- Job: links the sliding jaw of a pocket wrench to the thumb-turned nut that moves it. It doesn't turn.
- Datum: end face of the jaw's shank, measured away from the jaw, with the wrench closed (mm).
- Shank: titanium, tapped M4 x 0.7 for 7.5 mm inwards from the datum; the joint is permanent.
- Nut: titanium, M4 x 0.7, threaded from 0.25 to 14.7. The jaw moves 20 away from it, and at least 6 of full thread must stay engaged.
- Room: a slot 5.2 wide with a round end at 28.7.
- Tension: 1.73 kN.
- Sweat and lint; dry lubricant only.
- Needed: 1,500 a year.

Both mating threads are titanium, which galls on itself, so the rod is stainless steel 420. It is turned and threaded from bar, quenched and tempered for strength, then blackened. The pull of 1.73 kN on M4's stress area of 8.78 mm2 is 197 MPa.

The length is 34 mm. Of this, 6.3 mm goes into the shank, short of the thread's end, and is bonded with threadlocker. The other 27.7 mm stops short of the slot's end. At full travel the nut's thread starts 20.25 mm out, which leaves 7 mm engaged after the end chamfer. Chamfers of 0.5 mm at both ends start the threads cleanly. There is no key socket, since the bonded rod is not meant to come out.

CAD program (CadQuery, mm):

```python
"""Rod. Z = 0 is its free end, 27.7 mm from the brief's datum; +Z points to the jaw."""

import cadquery as cq

ROD_D = 4
ROD_L = 34
ROD_CHAMFER = 0.5

rod = (
    cq.Workplane("XY")
    .circle(ROD_D / 2)
    .extrude(ROD_L)
    .edges("%CIRCLE")
    .chamfer(ROD_CHAMFER)
)

result = rod
```
